- Carries control units on the left flank of a mobile robot, above the drive wheel, and supports one sliding rail of its bumper shell.
- Datum: robot's middle; x to the rear, y outward, z from the floor.
- Frame wall: outer face at y 72, M5 threads at x -163, 0 and 163, z 187.
- Wheel: y 170 to 210, top at z 150, rising 7 mm. Ceiling at z 217. Two lifting jacks hang below it at x ±143, y 105: bodies 56 mm across down to z 195, screws down to z 171. The frame wall's flange, x -45 to 45 and out to y 108, reaches down to z 211, and its M6 screws at x ±22, y 90 end at z 209.
- Units: safety controller 104 x 38 x 43 high, with two M4 threads 64 mm apart lengthwise; radio 52 x 62, with two M4 threads 36 mm apart across; circuit board 124 x 84 on four 8 mm posts, at 112 x 72 mm.
- Bumper switch: M4 at x -21 and -1, y 186.
- Rail: inner face at y 233.5, on M5 shoulder screws at x ±88, z 143. A 12 x 44 mm spring between them, at x 0, pushes lengthwise with up to 36 N.
- A 10 mm hexagon post passes down at x 58, y 157; motor leads rise at x -78, y 113.
- 40 a year.

Height decides the layout. The wheel can reach 157 mm, and the tallest unit, the controller, needs 43 mm under a screw end at 209 mm. A 3 mm tray with its underside at 162 mm clears the tyre by 5 mm at worst, or 3 mm under the bumper switch's screw heads, and leaves 1 mm above the controller. Lengthwise the controller ends at x 114, 1 mm short of the rear jack's body. Both gaps are thin, and must be measured on the first robot.

One laser-cut sheet of 5052 aluminium, which bends well, makes tray and both supports. An upturned lip, 344 mm long, screws to the wall. Outside the wheel, an apron turns down to 130 mm and carries the rail, with 0.5 mm of play to its face. Clinch nuts in the apron take the shoulder screws, since 3 mm of aluminium is thin for an M5 thread.

The spring lies in a window in the apron. A 12 mm tongue at each end reaches into its coils and keeps it straight. A 64 x 32 mm opening passes the motor leads, and a 16 mm hole clears the post. The sheet is anodised.

The model, in build123d:

```python
"""Control shelf, drawn in its place on the robot's left: outward is -y here, so the brief's y values are negative."""

import math
from build123d import *

SHELL_TRAVEL, SHELL_PLAY = 10, 0.5
RAIL_Y = 233.5
RAIL_Z = 143
RAIL_SCREW_X = 88
SPRING_D = 12
SPRING_L = 44
PIP = 5
PIP_L = SHELL_TRAVEL + 2
RAMP_X = -11
BUMPER_Y = 186
BUMPER_PITCH = 20
BAY_T = 6
BAY_Y = 66
WAY_L = 64
WAY_H = 32
SHELF_WAY = (-78, 113)
SHELF_T, SHELF_Z, SHELF_X, SHELF_Y, SHELF_LIP, SHELF_SCREWS, SHELF_SCREW_Z = 3, 162, 172, 226, 31, (-163, 0, 163), 187
APRON_X, APRON_Z = 105, 130
WALL_Y = BAY_Y + BAY_T
TAIL_BUFFER = (58, 157)
STOP_POST_HOLE = 16
BOARD_AT = (-90, -168)
BOARD_L = 124
BOARD_W = 84
BOARD_HOLE_IN = 6
SAFETY_AT, SAFETY_PITCH, RADIO_AT, RADIO_PITCH = (62, -99), 64, (138, -190), 36
CLEAR = {3: 3.4, 4: 4.5, 5: 5.5, 6: 6.6, 8: 9}
CLINCH_HOLE = 6.4
STANDOFF_HOLE = 4.2
CUT = Mode.SUBTRACT
SIDES = (1, -1)


def grid(along, across, at=(0, 0)):
    """The corners of a rectangle; two points if one side is 0."""
    return list(dict.fromkeys((at[0] + i * along / 2, at[1] + j * across / 2) for i in SIDES for j in SIDES))


def both_ends(points):
    """The points, then the same turned half round."""
    return [(s * x, s * y) for s in SIDES for x, y in points]


def level(z):
    return Plane.XY.offset(z)


def along(y):
    """The upright plane at y, drawn in x and z; its normal is -y."""
    return Plane.XZ.offset(-y)


def across(x):
    """The upright plane at x, drawn in y and z; its normal is +x."""
    return Plane.YZ.offset(x)


def discs(points, d, plane=Plane.XY):
    with BuildSketch(plane) as sketch:
        with Locations(*points):
            Circle(d / 2)
    return sketch.sketch


def panes(points, length, width, radius=0, plane=Plane.XY):
    with BuildSketch(plane) as sketch:
        with Locations(*points):
            RectangleRounded(length, width, radius) if radius else Rectangle(length, width)
    return sketch.sketch


def bent(line, t, radius, plane):
    """Section of a sheet whose middle follows line, with that inside radius at each bend."""
    points = [Vector(p) for p in line]
    ways = [(b - a).normalized() for a, b in zip(points, points[1:])]
    pairs = list(zip([ways[0], *ways], [*ways, ways[-1]]))
    lefts = [Vector(-(a + b).Y, (a + b).X) * (t / 2 / (1 + a.dot(b))) for a, b in pairs]
    with BuildSketch(plane) as sketch:
        Polygon(*[p - n for p, n in zip(points, lefts)], *[p + n for p, n in zip(points, lefts)][::-1], align=None)
        for p, n, (a, b) in list(zip(points, lefts, pairs))[1:-1]:
            inward = n * math.copysign(1, a.cross(b).Z)
            fillet(sketch.vertices().sort_by_distance(p + inward)[0], radius)
            fillet(sketch.vertices().sort_by_distance(p - inward)[0], radius + t)
    return sketch.sketch


RAIL_SCREWS = grid(2 * RAIL_SCREW_X, 0, (0, RAIL_Z))
BUMPER_SCREWS = both_ends(grid(BUMPER_PITCH, 0, (RAMP_X, -BUMPER_Y)))
BOARD_HOLES = grid(BOARD_L - 2 * BOARD_HOLE_IN, BOARD_W - 2 * BOARD_HOLE_IN)
BOARD_SCREWS = [(BOARD_AT[0] + x, BOARD_AT[1] + y) for x, y in BOARD_HOLES]
CONTROL_SCREWS = grid(SAFETY_PITCH, 0, SAFETY_AT) + grid(0, RADIO_PITCH, RADIO_AT)


def spring_window(plane):
    """A pip at each end keeps the spring in, and straight: it is longer than the shell's travel, and never leaves the coils."""
    with BuildSketch(plane) as window:
        with Locations((0, RAIL_Z)):
            Rectangle(SPRING_L, SPRING_D + 0.5)
            for s in SIDES:
                Polygon(*[(s * x, s * z) for x, z in ((SPRING_L / 2, -PIP / 2), (SPRING_L / 2, PIP / 2), (SPRING_L / 2 - PIP_L, PIP / 3), (SPRING_L / 2 - PIP_L, -PIP / 3))], align=None, mode=CUT)
    return window.sketch


side = -1
holes = [(CONTROL_SCREWS, CLEAR[4]), (BOARD_SCREWS, STANDOFF_HOLE)]
lips = [(-SHELF_X, SHELF_X)]

t = SHELF_T
root = WALL_Y + 2 * t
with BuildPart() as tray:
    extrude(panes([(0, side * (root + t + SHELF_Y) / 2)], 2 * SHELF_X, SHELF_Y - root - t, plane=level(SHELF_Z)), amount=t)
    fillet(tray.edges().filter_by(Axis.Z).group_by(Axis.Y)[-1 if side > 0 else 0], 8)
    for a, b in lips:
        line = [(side * (root + 2 * t), SHELF_Z + t / 2), (side * (WALL_Y + t / 2), SHELF_Z + t / 2), (side * (WALL_Y + t / 2), SHELF_Z + SHELF_LIP)]
        extrude(bent(line, t, t, across(a)), amount=b - a)
    extrude(discs([(x, SHELF_SCREW_Z) for x in SHELF_SCREWS], CLEAR[5], along(side * WALL_Y)), amount=-side * t, mode=CUT)
    apron = side * (RAIL_Y - SHELL_PLAY - t / 2)  # carries the shell's rail
    extrude(bent([(side * (SHELF_Y - t), SHELF_Z + t / 2), (apron, SHELF_Z + t / 2), (apron, APRON_Z)], t, t, across(0)), amount=APRON_X, both=True)
    extrude(spring_window(along(apron)), amount=t, both=True, mode=CUT)
    extrude(discs(RAIL_SCREWS, CLINCH_HOLE, along(apron)), amount=t, both=True, mode=CUT)
    holes = [*holes, ([p for p in BUMPER_SCREWS if p[1] * side > 0], CLEAR[4]), ([(TAIL_BUFFER[0], side * TAIL_BUFFER[1])], STOP_POST_HOLE)]
    for points, d in holes:
        extrude(discs(points, d, level(SHELF_Z)), amount=t, mode=CUT)
    extrude(panes([(SHELF_WAY[0], side * SHELF_WAY[1])], WAY_L, WAY_H, 8, level(SHELF_Z)), amount=t, mode=CUT)  # for the wheel motor's leads

result = tray.part
```
